Front half of a toy robot's hollow shoulder gun. Datum: the axis of a 2.2 mm screw that runs fore and aft through the shoulder, where it crosses the seam plane between the gun's halves.

- Rear half: meets this one on the seam plane. Its barrel is 20 mm across, centred 19.8 mm above and 4.3 mm outboard of the datum.
- Shoulder mount: flat top 5.7 mm above the datum, from 8.0 mm outboard to 8.3 mm inboard. A slot in it runs from 4.2 mm outboard to 7.4 mm inboard, down to 4.5 mm below the datum and 1.52 mm forward of the seam.
- Lens: body 14.4 mm across, flange 16.2 × 1.1 mm. It must show at the muzzle and not push out.
- Two 0.7 mm lamp leads rise on the seam, 5.7 mm inboard.
- Load: children lift the toy by the gun, 16 N with a jerk.
- 100,000 a year, indoors.

The gun is a handle whether we like it or not, so its hold on the shoulder comes first. A flat tongue, 7.4 mm wide and 1.5 mm thick, drops into the mount's slot, and the shoulder screw passes through it. Beside the 2.4 mm hole the section is 5.0 × 1.5 mm, so 16 N gives about 2 MPa in tension, and the barrel's offset adds 5 MPa in bending. A foot stands 0.15 mm clear of the mount and bears on it once the gun tips, and a lip hangs down its inboard side to stop the gun from twisting.

The tongue stops short of the slot's inboard end. That leaves room for the leads, which enter through a half-round groove in the seam and cross the hollow foot to the barrel.

The lens goes in from behind. The muzzle is a 1.5 mm wall with a 14.5 mm opening, too small for the 16.2 mm flange.

It is moulded in ABS, open at the seam, so barrel, foot and tongue draw in one direction. The ribs along the barrel run with the draw.

The model, in CadQuery:

```python
"""Cannon front. The brief's datum lies at x = -32, y = 244.5, z = 0; x runs inboard, y up and z forward."""

import math
import cadquery as cq

WALL = 1.5
DRAFT = 1
PAST = 3  # the skin reaches this far past the parting
CLEAR = 2.4
TORSO_SCREWS = [(-32, 244.5), (32, 244.5), (-33.7, 162.5), (33.7, 162.5), (0, 133.5), (0, 124.3)]
CANNON_AT, CANNON_D, CANNON_FRONT, CANNON_LENS = (-36.3, 264.3), 20, 10.3, 14.4
CANNON_RIBS = (58, 130, 207, 0)
MOUNT_Y = 250.2
CANNON_FOOT = [(-40, MOUNT_Y + 0.15), (-23.4, MOUNT_Y + 0.15), (-23.4, 246.6), (-19.8, 246.6), (-20.6, 254), (-27, 263.5), (-39.5, 259)]
CANNON_WIRE_X = -26.3


def tan(degrees):
    return math.tan(math.radians(degrees))


def polar(r, degrees, about=(0, 0)):
    return about[0] + r * math.cos(math.radians(degrees)), about[1] + r * math.sin(math.radians(degrees))


def outline(points, inset):
    """The corners of a counterclockwise outline, moved inward by inset."""
    spots = [cq.Vector(*p) for p in points]
    corners = []
    for before, spot, after in zip(spots[-1:] + spots[:-1], spots, spots[1:] + spots[:1]):
        a, b = (spot - before).normalized(), (after - spot).normalized()
        tip = spot + cq.Vector(0, 0, 1).cross(a + b) * (inset / (1 + a.dot(b)))
        corners.append((tip.x, tip.y))
    return corners


r, long, at = CANNON_D / 2, CANNON_FRONT, (*CANNON_AT, 0)

skin = (
    cq.Workplane("XZ", origin=at)
    .polyline([(0, -PAST), (r + 0.05, -PAST), (r - 0.2, long), (0, long)])
    .close()
    .revolve(360, (0, 0), (0, 1))
    .faces(">Z")
    .edges()
    .fillet(0.8)
)

rib_profile = (
    cq.Sketch()
    .polygon([(0, -PAST), (1.75, -PAST), (1.5, long - 1), (0, long - 0.4), (0, -PAST)])
    .vertices(">>Y[-2]")
    .fillet(0.9)
)
rib = cq.Workplane("XZ").placeSketch(rib_profile).revolve(360, (0, 0), (0, 1))
for a in CANNON_RIBS:
    skin = skin.union(rib.translate((*polar(r + 0.5, a, CANNON_AT), 0)))

# all that lies on the core's side of the parting
behind = cq.Workplane(origin=(*CANNON_AT, -50)).box(100, 100, 100)
skin = skin.cut(behind)

# foot and tongue
foot = (
    cq.Workplane()
    .polyline(CANNON_FOOT)
    .close()
    .workplane(offset=7.5)
    .polyline(outline(CANNON_FOOT, 7.5 * tan(DRAFT)))
    .close()
    .loft(ruled=True)
)
tongue = cq.Workplane().moveTo(-32, 246.3).rect(7.4, 11.4).extrude(WALL).edges("|Z").fillet(1)

# strut and pivot
strut_profile = cq.Sketch().rect(math.hypot(4.4, 5) + 3, 3).vertices().fillet(0.48 * 3)
strut = (
    cq.Workplane(cq.Plane(origin=(-25.2, 254.1, 6), xDir=(4.4, -5, 0), normal=(0, 0, 1)))
    .placeSketch(strut_profile)
    .extrude(2.4, taper=15)
)
pivot = cq.Workplane(origin=(-34, 253, 6)).circle(1.6).extrude(2.6, taper=15)

screw = cq.Workplane(origin=(*TORSO_SCREWS[0], -1)).circle(CLEAR / 2).extrude(4)
lens = cq.Workplane(origin=(*CANNON_AT, 5)).circle((CANNON_LENS + 0.1) / 2).extrude(10)
skin = skin.union(foot).union(tongue).union(strut).union(pivot).cut(screw).cut(lens)

r, long = CANNON_D / 2 - WALL, CANNON_FRONT - WALL
core = (
    cq.Workplane("XZ", origin=at)
    .polyline([(0, -1), (r + 0.1, -1), (r - 0.1, long), (0, long)])
    .close()
    .revolve(360, (0, 0), (0, 1))
)
foot_core = (
    cq.Workplane(origin=(0, 0, -1))
    .polyline([(-38.4, 251.9), (-22, 251.9), (-22.2, 253.6), (-28, 262), (-38, 259)])
    .close()
    .extrude(7.5 - WALL + 1, taper=DRAFT)
)
wire = cq.Workplane("XZ", origin=(CANNON_WIRE_X, 245, 0)).circle(1.2).extrude(-8)

result = skin.cut(core).cut(foot_core).cut(wire)
```
